Job: carry a robot joint's output from its reducer to the next link. Datum: the reducer's output face, z = 0, with z toward the link.

- Reducer ring: Ø85 outside, with an O-ring in its face just inside the screws. Eight M5 threads on a 77 mm circle, the first at 0°, begin 10 mm behind the face.
- Link socket: Ø104 H7, from z = 0.5 to a floor at 12.5. Its wall has holes for eight M4 countersunk screws at z = 6.5, from 22.5° in steps of 45°, and a slot for a Ø4 pin at 0°, z = 4.5.
- The motor shaft's Ø28 nose turns inside, up to z = 6.5. A 28 × 38 × 5 lip seal on it keeps the grease in.
- A Ø21 cable tube is bonded in on the axis.
- Load: 200 N m peak, turning or tilting.
- The part rides on the arm, so grams count. 1,200 a year.

Every locating face is round and on one axis, so the flange is turned from 6061-T6 and then drilled. A 2 mm deep recess fits over the Ø85 ring and centres the flange. The face inside it is left plain for the O-ring.

The outside is Ø103.94, a sliding fit in the socket. Eight M5 heads are sunk 5.3 mm, below the socket's floor, with 7.2 mm of metal under each. At 6 kN a screw and friction of 0.15 they hold 8 × 6,000 × 0.15 × 0.0385 = 277 N m. In torsion each radial M4 sees 200 / (8 × 0.052) = 480 N; in tilting the worst sees twice that. Their tapped holes lie between the M5 holes.

The bore steps from Ø38 for the seal to Ø30 round the shaft's nose and Ø21 for the tube. A trough 10 mm wide and 9 mm deep, between seal seat and screws, saves about 40 g.

CAD program (CadQuery, mm):

```python
"""Large output flange, in the joint's own frame: the reducer's output face is at z = -63, and the link lies toward -z."""

import cadquery as cq

JOINT_GAP = 0.5  # between a housing and what it turns
SLIP = 0.06
SEAT_FIT = 0.02  # H7/h6: the recess over the reducer's ring
PITCH = {4: 0.7}
TAP_DRILL = {4: 3.3}
CLEARANCE = {5: 5.5}
COUNTERBORE = {5: 9.5}
SUNK = 0.25  # countersunk heads lie this far under the face

band_t = 2
ring_n, ring_turn = 8, 22.5  # screws between modules
pilot = 2

end = 63
band_d, band_w, socket_d = 118, 12, 104
socket_fit = SLIP  # H7/f7: this socket is too wide for a boring head, and is milled; the pin takes the play in torsion
ring_m, ring_l, key_d, key_in = 4, 12, 4, 6.5
spline_d, spline_pcd, spline_m = 85, 77, 5
journal = 30
seal_w, nose_seal_d = 5, 38
nose_l = 6.5  # the shaft past the housing's end
tube_d = 22
trough = (54, 10, 9)

seat_d = band_d - 2 * band_t
spigot_d = socket_d - socket_fit
flange_z = -end - JOINT_GAP - band_w  # underside of the output flange
nose_z = -end - nose_l
hub_z = nose_z - 0.5  # floor of the output flange's recess for the nose
top = pilot - end
face = -end - JOINT_GAP  # mouth of the link's socket


def radial(d, r, z, depth, *turns):
    """Cutters for flat-bottomed holes that go inward from radius r."""
    hole = cq.Workplane("YZ", origin=(r - depth, 0, z)).circle(d / 2).extrude(depth + 0.5)
    return [hole.rotate((0, 0, 0), (0, 0, 1), a) for a in turns]


# Half section, with its square outer corners chamfered
edge = 0.4
outer_r = spigot_d / 2
tube_r = (tube_d - 1) / 2
journal_r = journal / 2
seal_r = nose_seal_d / 2
spline_r = (spline_d + SEAT_FIT) / 2
seal_z = -end - seal_w - 0.5

result = (
    cq.Workplane("XZ")
    .polyline([
        (outer_r - edge, flange_z), (outer_r, flange_z + edge),
        (outer_r, top - edge), (outer_r - edge, top),
        (spline_r + edge, top), (spline_r, top - edge),
        (spline_r, -end),
        (seal_r + edge, -end), (seal_r, -end - edge),
        (seal_r, seal_z),
        (journal_r + edge, seal_z), (journal_r, seal_z - edge),
        (journal_r, hub_z),
        (tube_r + edge, hub_z), (tube_r, hub_z - edge),
        (tube_r, flange_z + edge), (tube_r + edge, flange_z),
    ])
    .close()
    .revolve(360, (0, 0, 0), (0, 1, 0))
    .faces("<Z")
    .workplane(origin=(0, 0, 0))
    .polarArray(spline_pcd / 2, 0, 360, 8)
    .cboreHole(CLEARANCE[spline_m], COUNTERBORE[spline_m], spline_m + 0.3)
)

d, wide, deep = trough
result = result.cut(
    cq.Workplane("XY", origin=(0, 0, flange_z)).circle((d + wide) / 2).circle((d - wide) / 2).extrude(deep)
)

# The ring of radial screws, and the key
reach = ring_l + SUNK - (seat_d - socket_d) / 2 + 1.5 * PITCH[ring_m]
turns = [ring_turn + 360 * k / ring_n for k in range(ring_n)]
holes = (
    radial(TAP_DRILL[ring_m], spigot_d / 2, face - band_w / 2, reach + 3 * PITCH[ring_m], *turns)
    + radial(ring_m, spigot_d / 2, face - band_w / 2, reach, *turns)
    + radial(key_d - 0.02, socket_d / 2, face - key_d, key_in + 0.5, 0)
)
for hole in holes:
    result = result.cut(hole)
```
